Identical links at 8 mm pitch, hinged on 1.2 mm steel pins that are knurled over 2 mm at the outer end, form the tracks of a small indoor robot; 304,000 are needed a year. Sideways from the track's middle, two wheel discs run on the link's inner face from 8.5 to 10.5 mm on each side, with free space between them, and two toothed discs reach through it from 14 to 16 mm on each side. The teeth push on a round surface of 1.5 mm radius about the pin, and the wheels run 1.5 mm inside the pin's axis. Track pull reaches 25 N and one wheel presses with 33 N. Pupils must be able to push a pin out by hand, yet it may not wander in use, and the link must guide the track on its wheels.

Acetal slides well on steel and aluminium and needs no grease, and this volume pays for a mould with side slides for the pin holes. The mould parts through the pins' axes.

A cross bar, round on the side the teeth push, holds one pin. Four tapered fingers reach to the next link's pin. The gaps beside them let the toothed discs through, and two fingers lie under the wheel discs. Full pull on the fingers' eyes is 25 / (4 x 3.4 x 1.6) = 1.1 MPa.

The pin's hole is 1.19 mm in the outermost knuckle only and 1.25 mm in the rest of the bar, so only the pin's knurled end is held. The plain pin's 0.01 mm of press is less than a moulded hole varies, and would not hold by itself. The fingers' holes are 1.4 mm for free hinging. They are set 0.1 mm short, so a taut track has exactly 8 mm pitch.

Two horns, 5.5 mm high, run between the wheel discs with 0.6 mm at each face. Pockets in the fingers leave 0.9 mm ribs, which keeps thick sections out of the fingers. The bar stays solid for 2.3 to 2.8 mm above its pin hole, so the mould is best gated there.

The part in CadQuery (millimetres):

```python
"""Track link: x along the track from the bar's pin, y from the track's middle towards the robot, z away from the wheels.
The pin goes in from the outer edge (-y), and only that knuckle grips it."""

import cadquery as cq

PITCH = 8
KNUCKLE = 1.5
BAR_TOP, PAD_TOP, RIB_TOP = 2.9, 3.4, 2.5
BAR_CROWN = 2.4
LINK_INNER, LINK_OUTER, TAB_END = 19, -24.2, -25
BAR_END_R = (2, 2.8)
FINGERS = [(9.5, 8), (0, 8), (-9.5, 8), (-20, 6.4)]  # y, width at the root
FINGER_TIP, FINGER_PLAY, RIB = 3.4, 0.2, 0.9
HINGE_ROOM = 1.8
PADS, PAD_L = (9.5, -0.5, -10.5), 9
HORN_Y, HORN_ROOT, HORN_TIP, HORN_H = 6.9, (3.6, 2), (2, 1.1), 5.5
PIN_D = 1.2
PIN_TIGHT, PIN_SLIP, PIN_FREE = 1.19, 1.25, 1.4  # in the bar's outer knuckle, in its other four, and in the fingers
PIN_MOUTH = 0.25
END_SLIT, TAB_GROOVE = (0.8, 1.4), (0.8, 0.5)  # width and floor in the bar's outer end; width and depth in the tab
FREE_HOLE_X = PITCH - (PIN_FREE - PIN_D) / 2  # a taut track has its pitch with the play taken up
DRAFT = 1.5


def link_notches():
    """The room under the bar for the finger tips of the link behind."""
    return (
        cq.Workplane("XY", origin=(0, 0, -KNUCKLE))
        .pushPoints([(0, y) for y, _ in FINGERS])
        .box(2 * HINGE_ROOM, FINGER_TIP + 2 * FINGER_PLAY, HINGE_ROOM + KNUCKLE, centered=(True, True, False))
    )


def tab_groove():
    length = FINGERS[-1][0] - FINGERS[-1][1] / 2 - TAB_END
    return cq.Workplane("XY", origin=(PITCH / 2, TAB_END, -TAB_GROOVE[1])).box(
        TAB_GROOVE[0], length, TAB_GROOVE[1], centered=(True, False, False)
    )


def link_body():
    """A link without its pin holes."""
    neck = PITCH - HINGE_ROOM

    # cross bar, round where the sprocket takes it, with rounded ends and three pads
    section = (
        cq.Sketch()
        .circle(KNUCKLE)
        .polygon([(-KNUCKLE, 0), (KNUCKLE, 0), (BAR_CROWN / 2, BAR_TOP), (-BAR_CROWN / 2, BAR_TOP), (-KNUCKLE, 0)])
    )
    inner_r, outer_r = BAR_END_R
    side = (
        cq.Workplane("YZ", origin=(-2 * KNUCKLE, 0, 0))
        .moveTo(LINK_OUTER, -2 * KNUCKLE)
        .lineTo(LINK_INNER, -2 * KNUCKLE)
        .lineTo(LINK_INNER, BAR_TOP - inner_r)
        .tangentArcPoint((LINK_INNER - inner_r, BAR_TOP), relative=False)
        .lineTo(LINK_OUTER + outer_r, BAR_TOP)
        .tangentArcPoint((LINK_OUTER, BAR_TOP - outer_r), relative=False)
        .close()
        .extrude(4 * KNUCKLE)
    )
    link = (
        cq.Workplane("XZ", origin=(0, LINK_INNER, 0))
        .placeSketch(section)
        .extrude(LINK_INNER - LINK_OUTER)
        .intersect(side)
    )
    pad = (
        cq.Sketch()
        .push([(0, BAR_TOP + 0.5)])
        .trapezoid(BAR_CROWN, 1, 80)
        .reset()
        .circle(PAD_TOP, mode="i")
    )
    for y in PADS:
        link = link.union(cq.Workplane("XZ", origin=(0, y + PAD_L / 2, 0)).placeSketch(pad).extrude(PAD_L))

    # the flat that the wheels run on, and the tab at the outer edge
    flat = cq.Workplane("XY", origin=(HINGE_ROOM, TAB_END, -KNUCKLE)).box(
        neck - HINGE_ROOM, FINGERS[-1][0] - TAB_END, KNUCKLE, centered=False
    )
    for y, width in FINGERS:
        flat = flat.union(
            cq.Workplane("XY", origin=(0, y, -KNUCKLE)).box(neck, width, KNUCKLE, centered=(False, True, False))
        )
    slit = cq.Workplane("XY", origin=(0, LINK_OUTER, END_SLIT[1])).box(
        END_SLIT[0], BAR_END_R[1], BAR_TOP, centered=(True, False, False)
    )
    link = link.union(flat).cut(slit)

    # fingers: two ribs round a pocket, which meet in a knuckle
    near, far = HINGE_ROOM + RIB, neck - RIB
    for y, width in FINGERS:
        half = lambda x: width / 2 - (width - FINGER_TIP) / 2 * x / neck
        ribs = (
            cq.Workplane("XY")
            .polyline([(0, y - half(0)), (neck, y - half(neck)), (neck, y + half(neck)), (0, y + half(0))])
            .close()
            .extrude(RIB_TOP, taper=DRAFT)
        )
        knuckle = (
            cq.Workplane("XZ", origin=(PITCH, y + FINGER_TIP / 2, 0))
            .moveTo(0, KNUCKLE)
            .threePointArc((KNUCKLE, 0), (0, -KNUCKLE))
            .lineTo(-HINGE_ROOM - 0.2, -KNUCKLE)
            .lineTo(-HINGE_ROOM - 0.2, KNUCKLE)
            .close()
            .extrude(FINGER_TIP)
        )
        pocket = (
            cq.Workplane("XY", origin=(0, 0, RIB_TOP))
            .polyline([
                (near, y - half(near) + RIB),
                (far, y - half(far) + RIB),
                (far, y + half(far) - RIB),
                (near, y + half(near) - RIB),
            ])
            .close()
            .extrude(-RIB_TOP, taper=DRAFT)
        )
        link = link.union(ribs).union(knuckle).cut(pocket)

    # guide horns, which run between the discs of the wheels
    for y in (-HORN_Y, HORN_Y):
        horn = (
            cq.Workplane("XY", origin=(PITCH / 2, y, -KNUCKLE))
            .rect(*HORN_ROOT)
            .workplane(offset=-HORN_H)
            .rect(*HORN_TIP)
            .loft()
            .faces("<Z")
            .edges("<X or >X")
            .fillet(0.8)
        )
        link = link.union(horn)

    return link.cut(link_notches()).cut(tab_groove())


grip_end = FINGERS[-1][0]
pin_hole = (
    cq.Workplane("XY")
    .polyline([
        (0, LINK_OUTER),
        (PIN_TIGHT / 2 + PIN_MOUTH, LINK_OUTER),
        (PIN_TIGHT / 2, LINK_OUTER + PIN_MOUTH),
        (PIN_TIGHT / 2, grip_end),
        (PIN_SLIP / 2, grip_end),
        (PIN_SLIP / 2, LINK_INNER),
        (0, LINK_INNER),
    ])
    .close()
    .revolve(360, (0, 0, 0), (0, 1, 0))
)
free_hole = cq.Workplane("XZ", origin=(FREE_HOLE_X, -TAB_END, 0)).circle(PIN_FREE / 2).extrude(-2 * TAB_END)

result = link_body().cut(pin_hole).cut(free_hole)
```
